A server's system board lies over a bare steel floor, and its solder points must never touch it, even if the floor is knocked upward. Positions are from the sled's lower left front corner, x right and y rear, in mm.

1. Floor to board underside: 3.0. A backplate 2.5 thick also has to fit between them, with a film of 0.25 on top of it.
2. Standoffs of 4.2 stand at (134.4,44.2) (131.7,109.3) (132,247) (80,70) (80,255) (156,262), and also at (8,140) (12,266) (52.4,277.5) near the edges and (13,14) (45,16) (80,16) (123,12) (146.6,10.9) at the front.
3. M2.5 screws come up through the floor at (80,90) and (80,166).
4. A tag slides on the floor at x 5–21, y up to 58. A steel lever swings at the front, y up to 22; it stands 2.0 above the floor, and the head of its pivot at (158.5,6.5) stands 2.8 above it.
5. Fan module feet slide in at the rear, from y=273, left of x=132. They slide under the heads of two steel pins at (26,278.5) and (93,278.5), which stand 1.75 above the floor.
6. The board begins at x=2.5, y=1.5 and ends at x=161.5, y=290; left of x=136 it ends at y=282.
7. It must not feed a flame, at up to 85 °C. 12,000 a year.

The stack leaves 3.0 - 2.5 - 0.25 = 0.25 for this layer, so it is a film of flame-retardant polycarbonate 0.25 thick, stuck to the floor. A steel-rule die cuts it flat; there is nothing to form.

The outline covers most of the floor under the board and keeps clear of what slides. It starts at y = 28, behind the lever, and beside the tag at x = 24, 3 clear of it. From y = 61, 3 behind the tag, it runs out to the board's edge at x = 2.5; if it kept to x = 24, a strip 21.5 wide and 210 long would lie bare there. On the left it ends at y = 271, ahead of the fan module's feet. On the right, where no foot comes, it runs on to 289. The uncovered edges have at most 3 mm of air below the board, a shortfall for hard knocks; over the steel lever it is only 1.0, over its pivot's head 0.2, and over the two pins that hold the fan module's feet 1.25. The film alone misses the need on edges 26.5 wide at the front, 11 at the rear and, as far back as y = 61, 21.5 at the left. The system board's designer is therefore asked to have the solder points on these edges cut to 1 mm and covered with polyimide tape, and to put none on the underside over the lever and those two pins. Without that, the need stays missed there.

Eight holes of 7 clear the standoffs by 1.4 all round, so the film can be laid by hand without catching. The standoff at (52.4,277.5) and the five at the front fall outside the outline. The two screw holes are only 3.4, since the backplate sits on the film there and should be supported close to its screws. Corners have a radius of 3, so they do not lift.

CAD program (CadQuery, mm):

```python
"""Insulator."""

import cadquery as cq

M3_CLEAR = 3.4
CLINCH_HOLE = 4.2
LEVER_SWING = 60
PIVOT = (158.5, 6.5)
TAIL_REACH = 12.5
LEVER_STOP = (
    cq.Location(cq.Vector(*PIVOT, 0), cq.Vector(0, 0, 1), LEVER_SWING)
    * cq.Location(cq.Vector(-CLINCH_HOLE / 2, TAIL_REACH, 0))
).toTuple()[0][:2]
TAG_X = 13
TAG_POST = (TAG_X, 14)
CPU = (80, 128)
FILM_T = 0.25
BACKPLATE_HOLES = [(0, -38), (0, 38)]  # the backplate's screws, from the processor's middle
BACKPLATE_SCREWS = [(CPU[0] + x, CPU[1] + y) for x, y in BACKPLATE_HOLES]
DECK_POSTS = [(134.4, 44.2), (131.7, 109.3), (132, 247), (52.4, 277.5)]
SHROUD_POSTS = [(CPU[0], 70), (CPU[0], 255)]
BOARD_SCREWS = [TAG_POST, LEVER_STOP, (123, 12), (8, 140), (12, 266), (156, 262)]

film = (
    cq.Workplane("XY")
    .polyline(
        [(24, 28), (161.5, 28), (161.5, 289), (135, 289), (135, 271)]
        + [(2.5, 271), (2.5, 61), (24, 61)]  # behind the tag, out to the board's edge
    )
    .close()
    .extrude(FILM_T)
    .edges("|Z")
    .fillet(3)
)
film = (
    film.faces(">Z")
    .workplane(origin=(0, 0, 0))
    .pushPoints(DECK_POSTS[:3] + SHROUD_POSTS + BOARD_SCREWS[-3:])
    .hole(7)
)
film = (
    film.faces(">Z")
    .workplane(origin=(0, 0, 0))
    .pushPoints(BACKPLATE_SCREWS)
    .hole(M3_CLEAR)
)

result = film
```
